A drum tilter stands on a hollow cross beam with a long leg bolted to each end. This part closes the beam's end and takes the leg's bolts.

1. The beam is a channel of 6 mm steel, open downwards. Inside it is 268 mm wide and 152 mm deep, with 8 mm radii in the two top corners.
2. The leg lies flat against the beam's end. Its four M20 bolts sit 75 mm each side of the beam's centre line, 47 and 120 mm above the beam's open lower edge.
3. Bolts are fitted and tightened from outside only.
4. A castor wheel swivels inside the beam and comes within 26 mm of its end. The part must stay clear of the wheel, and must not stand out of the beam's end.
5. The leg's wheel pushes up with 2.7 kN, 1,452 mm from the beam's centre line.
6. 400 are needed a year, for indoor use.

With no spanner behind the leg, the threads have to be in this part. That settles its thickness: 20 mm gives an M20 bolt eight full turns, and leaves 6 mm to the castor wheel.

The wheel's moment is 2.7 kN × 1.452 m = 3.9 kN·m, in the plane of the plate. The four bolts lie 83 mm from the middle of their pattern, so each has to hold 3,900 / (4 × 83) = 12 kN by clamping the leg against the plate.

The plate is S235, laser-cut to 267 × 152 mm. That leaves 0.5 mm each side for sliding it into the channel, and its top corners have the channel's own 8 mm radius. It is welded in flush with the beam's end, so that the leg bears on a flat face. The four holes are drilled and tapped in a jig, because their pattern must match the leg's.

CAD program (CadQuery, mm):

```python
"""End plate, drawn lying flat.

x runs from the beam's centre line, y upward and z through the thickness.
y = 0 is 48 mm below the beam's open lower edge.
"""

import cadquery as cq

PLATE = 6
PLATE_R = 8
CROSS_W = 280
CROSS_TOP = 206
FRAME_Z = 48
END_T = 20  # the plate's thickness
LEG_BOLTS = [(x, z) for x in (-75, 75) for z in (95, 168)]
CROSS_IN = CROSS_TOP - PLATE

result = (
    cq.Workplane("XY", origin=(0, FRAME_Z, 0))
    .box(
        CROSS_W - 2 * PLATE - 1,
        CROSS_IN - FRAME_Z,
        END_T,
        centered=(True, False, False),
    )
    .edges("|Z and >Y")
    .fillet(PLATE_R)
    .copyWorkplane(cq.Workplane("XY", origin=(0, 0, END_T)))
    .pushPoints(LEG_BOLTS)
    .hole(20)  # M20
)
```
